Under each corner of a walking robot's two metal feet goes a small grip pad, eight a year in all. A foot's underside is 44.5 x 100 mm, and its long edges curve upward with a 2 mm outside radius. At push-off a single pad may carry the robot's full 5 N while the foot tips and scuffs on a dry table. The pads mark the edge of the area that the robot balances on, so they belong as far out as they can be glued, and they should add little height.

Grip on a dry table calls for rubber, and a flat pad can simply be cut from 1 mm sheet. That thickness raises the foot by only 1 mm and lets the pad squirm little under a sideways push.

The pad is 8 mm square. Lying flat under the full 5 N, it sees about 5 / 64 = 0.08 MPa, which is light for rubber. A small pad at each corner also keeps the contact far out, where one large sheet would let the foot rock on any bulge in its middle.

The corners are rounded to 2.5 mm, because a sharp corner is the first to peel when the foot scuffs. The pad is the same both ways up and in all four places.

The model, in CadQuery:

```python
"""Sole pad."""

import cadquery as cq

PAD, PAD_R, PAD_T = 8, 2.5, 1

result = (
    cq.Workplane("XY")
    .box(PAD, PAD, PAD_T, centered=(True, True, False))
    .edges("|Z")
    .fillet(PAD_R)
)
```
